This is the straight wall of a welded helium vessel that holds a packed bed of carbon grains.

1. Two steel end caps with an unmachined 146 mm bore slip over its ends. Their rims face each other 219 mm apart, and each overlaps the wall by 15 mm. The joints must be gas-tight for life.
2. Flat discs of 138.6 mm diameter slide in from the ends to clamp the packing. The gap round them should stay near 0.2 mm.
3. Felt and glass wool, cut oversize, are pushed in from one end.
4. Pressure is 28 bar in use and 40 bar at proof test.
5. The gas is helium with traces of oil.
6. The shop stocks sheet but no tube of this size, and makes 3,000 vessels a year.

The length follows from the caps: 219 + 2 × 15 = 249 mm. The bore is 139 mm, which leaves 0.2 mm round the discs, and the outside is 145 mm, which leaves the caps 1 mm of play. Between them lies a 3 mm wall.

With no tube in stock, the wall is laser-cut from S235 sheet, rolled and seam welded. The seam is planished flush and the tube sized on an expanding mandrel, because the discs need a round bore. S235 welds readily, and the hoop stress is modest: 2.8 × 142 / (2 × 3) = 66 MPa, or 95 MPa at proof. The rest of its strength is left for bending at the lapped joints.

Both ends are turned to a lead-in, 1 mm deep over 3 mm, that guides them into the caps. A 0.6 mm chamfer in the bore helps the discs and packing past the edge. The two ends are alike, so the shell fits either way up.

The part in FreeCAD (millimetres):

```python
"""Shell."""

import FreeCAD as App
import Part
from FreeCAD import Vector

HEIGHT = 368
CAP_D, CAP_DEPTH = 152, 73
WALL = 3
LAP, LAP_PLAY = 15, 1  # the caps slip over the shell unmachined; the welding jig sets the depth
SHELL_D = CAP_D - 2 * WALL - LAP_PLAY  # no stock tube: rolled, seam welded flush at the back, and sized
LEAD_L, LEAD_DEPTH, BORE_CHAMFER = 3, 1, 0.6  # lead the shell into the caps, and plates and packing into the shell
FLOOR_GAP = 3  # under the lower dome
SHELL_BORE = SHELL_D - 2 * WALL
SHELL_Z = FLOOR_GAP + CAP_DEPTH - LAP
SHELL_L = HEIGHT - CAP_DEPTH + LAP - SHELL_Z


def half_section(*points):
    """The face to revolve about Z, from (diameter, z) corners."""
    corners = [Vector(d / 2, 0, z) for d, z in points]
    return Part.Face(Part.makePolygon(corners + corners[:1]))


end_d = SHELL_D - 2 * LEAD_DEPTH
mouth_d = SHELL_BORE + 2 * BORE_CHAMFER
shell = half_section((mouth_d, 0), (end_d, 0), (SHELL_D, LEAD_L), (SHELL_D, SHELL_L - LEAD_L),
                     (end_d, SHELL_L), (mouth_d, SHELL_L),
                     (SHELL_BORE, SHELL_L - BORE_CHAMFER), (SHELL_BORE, BORE_CHAMFER)
                     ).revolve(Vector(0, 0, 0), Vector(0, 0, 1), 360)

result = shell
Part.show(result)
```
